- Purpose: turn a toothed belt through a quarter turn beside its driving pulley. The roller runs on the belt's smooth back.
- Datum: the roller's axis, at the middle of the belt's width.
- Belt: 25 mm wide, guided sideways by the pulley's flanges. Its back must not be bent round less than 50 mm diameter.
- Bearings: two 6001 (12 x 28 x 8), their inner rings 2 mm apart about the middle, on a 12 mm pin.
- The pin has a 24 mm flange from 10 mm off the middle on one side, and ends 12 mm off on the other. A fixed face lies 19 mm from the middle.
- The pulley's 44 mm flanges turn about an axis 58 mm away.
- Belt pull up to 1.1 kN, speed up to 2.5 m/s, frequent reversals.
- Quantity: 1,600 a year.

The belt sets the diameter. I take 50 mm, the least it allows, since a larger roller only adds mass to spin up at each reversal. For the same reason it is 6061 and not steel: about 0.1 kg against 0.3.

A quarter turn at 1.1 kN loads the roller with 1.1 x √2 = 1.6 kN, shared by two bearings. The wall over them is 11 mm, so the seats stay round.

The roller is 28 mm long, which leaves 1.5 mm beside the belt on each side. It needs no flanges, because the pulley guides the belt.

Each bearing is pressed in from its own end against a 2 mm lip in the middle, matching the gap between the inner rings. The bore runs on 5 mm past each bearing and so clears the pin's 24 mm flange. It is symmetrical and turned from bar.

CAD program (build123d, mm):

```python
"""Idler roller. Runs on the belt's back."""

from build123d import *

BEARING_6001 = (12, 17.1, 28, 8)
LEAD_IN = 0.5
IDLER_D = 50
IDLER_L = 28
IDLER_LIP = 2
IDLER_LIP_D = 25
IDLER_BORE = BEARING_6001[2] - 0.01  # N7


def outline(corners):
    """A sketch through (u, v) or (u, v, radius)."""
    with BuildSketch(mode=Mode.PRIVATE) as sketch:
        Polygon(*(c[:2] for c in corners), align=None)
        for u, v, r in (c for c in corners if len(c) > 2 and c[2]):
            fillet(sketch.vertices().sort_by_distance((u, v, 0))[0], r)
    return sketch.sketch


def turned(profile, mode=Mode.ADD, arc=360):
    """A list of corners (radius, z), revolved about z."""
    sketch = outline(profile)
    with BuildPart(mode=Mode.PRIVATE) as body:
        with BuildSketch(Plane.XZ):
            add(sketch)
        revolve(axis=Axis.Z, revolution_arc=arc)
    add(body.part, mode=mode)


rim = [(IDLER_D / 2, IDLER_L / 2)]

(r, half), bore = rim[-1], IDLER_BORE / 2
end = [*rim[:-1], (r, half - 0.5), (r - 0.5, half), (bore + LEAD_IN, half), (bore, half - LEAD_IN), (bore, IDLER_LIP / 2), (IDLER_LIP_D / 2, IDLER_LIP / 2)]
with BuildPart() as wheel:
    turned(end + [(r, -z) for r, z in end[::-1]])

result = wheel.part
```
